- The undriven side of a fork that holds a servo in a small robot arm.
- Datum: the servo's idler shaft axis; heights from the servo's mid-plane.
- Shaft: 6 mm across, ending at 16.6 mm, with a hole for a 2.6 mm screw, whose flat head is 6.8 mm across and 0.8 mm high. The boss round it ends at 14.0 mm. Frames on the servo's face reach 15.0 mm and pass under the arm as it swings.
- Foot: a 6 mm thick block whose side face lies at 14.5 mm, with an M2.6 screw point 24.5 mm from the shaft. Its thread lies 2.1 to 7.3 mm deep. Notches beside the screw, over 4 mm deep, run from 3.2 to 8.6 mm off its axis at the face and from 4.8 to 7.3 mm at 3 mm deep; they are crossed at mid-thickness by a web that starts 0.8 mm deep, 1.4 mm thick, and thickens by 8° a side.
- A lead guide sits on the outside, centred 15.2 mm from the shaft. It needs M2 pilots at ±4 mm across and ±4.2 mm along.
- Load: 17 N across the arm at the shaft. It swings up to 115° at 300°/s.
- 12,000 a year.

The arm is a short cantilever with a plain bearing at its end. Moulded in glass-filled nylon, 4.2 mm thick and about 13 mm wide at the waist, it sees under 5 MPa where the guide holes weaken it: 17 N × 19.4 mm on roughly 98 mm³, as the arm is 14.4 mm wide there.

The bore is 6.2 mm and ends in a shoulder at 16.4 mm, 0.2 mm short of the shaft's end. A flat-headed screw in the shaft thus retains the arm without clamping it. The head sits in a 7.6 mm recess under a wider 10 mm well. That step leaves about 2 mm of wall to carry the 12 mm hub, which stops 0.3 mm above the servo's boss.

At the foot, four 3 mm prongs wedge astride the block's web, so one screw fixes the arm without play. The screw head is sunk to 17.2 mm, which lets a 10 mm screw use the whole thread.

CAD program (CadQuery, mm):

```python
"""Idler arm."""

import math
import cadquery as cq

DRAFT = 1.0
M2_PILOT = 1.7
M26_CLEAR = 2.8
M26_WELL = 5.4
LEAD_IN = 0.3  # chamfer of the bore's mouth
IDLER_TOP = 16.6
JOINT_HALF, JOINT_T = 14.5, 6.0
JOINT_FACE = JOINT_T / 2
WEB_REACH = 13.7
WEB_T = 1.4
WEB_TAPER = 8
PRONG_LENGTH, PRONG_GRIP = 3.0, 0.04  # the foot screw spreads each prong by so much
HORN_BOSS_D = 7.6
HUB_FOOT = 14.3
IDLER_BORE, IDLER_SHOULDER = 6.2, IDLER_TOP - 0.2
IDLER_WELL, IDLER_STEP, ARM_HUB_D = 10.0, 17.4, 12.0
ARM = 24.5
ARM_INNER, ARM_OUTER, ARM_HEAD, ARM_WAIST, ARM_FOOT, ARM_EDGE = 15.3, 19.5, 7.5, 6.6, 7.7, 1.3
ARM_SEAT = 17.2
GUIDE_AT, GUIDE_LEGS = 15.2, [(4.0, 4.2), (-4.0, 4.2), (-4.0, -4.2), (4.0, -4.2)]


def polar(radius, angle):
    return radius * math.cos(math.radians(angle)), radius * math.sin(math.radians(angle))


def both_sides(points):
    """A half outline and its mirror image about the y axis."""
    return points + [(-x, y) for x, y in reversed(points)]


def level(z):
    return cq.Workplane("XY", origin=(0, 0, z))


def rise(length, angle):
    return length * math.tan(math.radians(angle))


def web_half(reach):
    """Half the thickness of the foot block's web, so far from the servo's mid-plane."""
    return WEB_T / 2 + rise(WEB_REACH - reach, WEB_TAPER)


def prongs(half_height=2.8):
    """Four teeth under z = 0 that key into the notches of the foot block. The foot screw wedges them astride its web, without play."""
    tooth = [(3.35, 0), (4.75, -1.5), (5.05, -PRONG_LENGTH), (6.8, -PRONG_LENGTH), (7.4, 0)]
    gap = both_sides([(web_half(JOINT_HALF + z) - PRONG_GRIP, z) for z in (0, -PRONG_LENGTH)])
    teeth = (
        cq.Workplane("XZ")
        .polyline(tooth).close()
        .polyline([(-x, z) for x, z in tooth]).close()
        .extrude(half_height, both=True)
    )
    return teeth.cut(cq.Workplane("YZ").polyline(gap).close().extrude(JOINT_HALF, both=True))


def plan(z, inset=0.0):
    """The arm's outline at height z, moved inward by the inset."""
    end = ARM + JOINT_FACE
    flare = math.degrees(math.atan2(ARM_FOOT - ARM_WAIST, 21.5 - 17))
    # The neck leaves the head along its tangent at 15 degrees
    across, up = polar(1, 15)
    neck = (ARM_HEAD - ARM_WAIST * across) / up
    hollow, bulge = 8 + inset, 8 - inset
    # Centre, radius, first and last angle of the arcs up the right side
    arcs = [
        (ARM_WAIST + 8, neck + rise(8, 15 / 2), hollow, 195, 180),
        (ARM_WAIST + 8, 17 - rise(8, flare / 2), hollow, 180, 180 - flare),
        (ARM_FOOT - 8, 21.5 + rise(8, flare / 2), bulge, -flare, 0),
        (ARM_FOOT - 2, end - 2, 2 - inset, 0, 90),
    ]
    points = []
    for x, y, radius, first, last in arcs:
        for angle in (first, (first + last) / 2, last):
            dx, dy = polar(radius, angle)
            points.append((x + dx, y + dy))
    points = both_sides(points)

    head = ARM_HEAD - inset
    shape = level(z).moveTo(*polar(head, 165)).threePointArc((0, -head), polar(head, 15))
    for i in range(0, len(points), 3):
        shape = shape.lineTo(*points[i]).threePointArc(points[i + 1], points[i + 2])
    return shape.close()


def arm_blank():
    """Shaft at the origin, foot toward +y."""
    body = cq.Solid.makeLoft(
        [plan(ARM_INNER).val(), plan(ARM_OUTER, rise(ARM_OUTER - ARM_INNER, DRAFT)).val()], True
    )
    foot = (
        plan(JOINT_HALF)
        .extrude(ARM_INNER - JOINT_HALF)
        .intersect(level(JOINT_HALF - 1).center(0, ARM + 1).rect(20, JOINT_T + 2).extrude(4))
    )
    slot = (
        level(ARM_INNER).center(0, 13.5).rect(4, 12.5).extrude(2)
        .edges("|Z").fillet(1)
    )
    well = (
        level(ARM_SEAT).center(0, ARM + M26_WELL / 2).rect(M26_WELL, 2 * M26_WELL).extrude(ARM_OUTER - ARM_SEAT)
        .edges("|Z").fillet(2.6)
    )
    guides = [(x, GUIDE_AT + y) for x, y in GUIDE_LEGS]
    return (
        cq.Workplane(obj=body)
        .faces(">Z").edges().chamfer(ARM_EDGE)
        .union(foot)
        .union(prongs(2.4).translate((0, ARM, JOINT_HALF)))
        .union(level(HUB_FOOT).circle(ARM_HUB_D / 2).extrude(ARM_INNER - HUB_FOOT))
        .cut(slot)
        .cut(well)
        .cut(level(JOINT_HALF).center(0, ARM).circle(M26_CLEAR / 2).extrude(ARM_SEAT - JOINT_HALF))
        .cut(level(ARM_INNER).pushPoints(guides).circle(M2_PILOT / 2).extrude(ARM_OUTER - ARM_INNER))
        .cut(level(ARM_OUTER).center(0, GUIDE_AT).circle(1.2 / 2).extrude(-0.6))
    )


# The screw's well is stepped, so that 2 mm of wall carry the hub
bore = (
    cq.Workplane("XZ")
    .polyline([
        (0, HUB_FOOT),
        (IDLER_BORE / 2 + LEAD_IN, HUB_FOOT),
        (IDLER_BORE / 2, HUB_FOOT + LEAD_IN),
        (IDLER_BORE / 2, IDLER_SHOULDER),
        (HORN_BOSS_D / 2 - rise(IDLER_STEP - IDLER_SHOULDER, 3 * DRAFT), IDLER_SHOULDER),
        (HORN_BOSS_D / 2, IDLER_STEP),
        (IDLER_WELL / 2 - rise(ARM_OUTER - IDLER_STEP, 3 * DRAFT), IDLER_STEP),
        (IDLER_WELL / 2, ARM_OUTER),
        (0, ARM_OUTER),
    ])
    .close()
    .revolve(360, (0, 0, 0), (0, 1, 0))
)

result = arm_blank().cut(bore)
```
